One float of an underwater vehicle must open at its bow so that it can be checked and drained. Please design the threaded seat for its bung.

Datum is the outer face of the float's end cap. The cap is PVC, 60 mm across, with a 3 mm floor and a 20 mm hole through its centre. Its outside is painted before your part is fitted. Behind the hole is the float's empty bore, 51.6 mm wide.

The bung has an M12 × 1.75 thread. Its flat rubber washer, 18 mm across, seals against the front of your part, which must stand no more than 5 mm ahead of the datum.

At 10 m depth the water presses with 1 bar from outside. Fingers tighten the bung with up to 1 N m. The joint to the cap is permanent and must not leak. Quantity: 50 a year.

A 3 mm cap floor holds fewer than two turns of M12 thread, so the thread needs a body of its own. I turn it from PVC bar, because PVC solvent-cements to the PVC cap and the joint is then sealed for good.

The sleeve is 19.9 mm across, which leaves 0.1 mm for cement in the 20 mm hole. A flange 33 mm across and 2.5 mm thick lies on the cap's face. It gives the washer a flat seat and does most of the bonding: π/4 × (33² − 20²) = 541 mm². Finger torque of 1 N m then shears the cement with about 0.14 MPa. Water pressure pushes the flange onto the cap, so depth helps the joint. Solvent cement does not bond through paint, so the hole and a 33 mm circle round it must be masked when the cap is painted.

The sleeve is 24 mm long and the thread runs right through, about 15 turns, so PVC threads see little load each. The flange's outer edge is rounded to 2 mm. Sleeve, flange and thread come from one end of the bar, and then the front is faced.

A 4 mm hole right across the sleeve lets the float drain. The sleeve stands 21 mm above the cap's inner floor, and with the bow straight down π/4 × (51.6² − 19.9²) × 21 mm³, about 37 ml, would stay round a plain one. The hole is centred 5 mm behind the datum, so that its edge meets the cap's floor. It is drilled after the thread is cut, and the tap is then run through again to clear the burrs. It breaks into two or three turns of the thread and leaves about twelve whole. The washer seals ahead of this hole, so the float stays tight.

The model, in OpenSCAD:

```openscad
// Bung socket.

$fn = 96;

CEMENT_GAP = 0.1;
LEAD_IN = 0.5;
BUNG_FLANGE_D = 33;
BUNG_FLANGE = 2.5;
BUNG_FLANGE_EDGE = 2;
BUNG_SLEEVE_D = 20;
BUNG_SLEEVE = 24;
BUNG_THREAD = 12;
BUNG_DRAIN_D = 4;
FLOAT_CAP_FLOOR = 3;

r = (BUNG_SLEEVE_D - CEMENT_GAP) / 2;
flange = BUNG_FLANGE_D / 2;
bore = BUNG_THREAD / 2;

// A section to revolve, through (radius, height) points.
module half_section() {
    polygon(concat(
        [[bore, -BUNG_FLANGE]],
        [for (i = [0 : $fn / 4])
            let (a = -90 + i * 360 / $fn)
            [flange - BUNG_FLANGE_EDGE + BUNG_FLANGE_EDGE * cos(a),
             -BUNG_FLANGE + BUNG_FLANGE_EDGE + BUNG_FLANGE_EDGE * sin(a)]],
        [
            [flange, 0],
            [r, 0],
            [r, BUNG_SLEEVE - LEAD_IN],
            [r - LEAD_IN, BUNG_SLEEVE],
            [bore, BUNG_SLEEVE]
        ]
    ));
}

module socket() {
    difference() {
        rotate_extrude() half_section();

        // drains the float down to the cap's floor
        translate([0, 0, FLOAT_CAP_FLOOR + BUNG_DRAIN_D / 2])
            rotate([0, 90, 0])
                cylinder(d = BUNG_DRAIN_D, h = BUNG_FLANGE_D, center = true);
    }
}

socket();
```
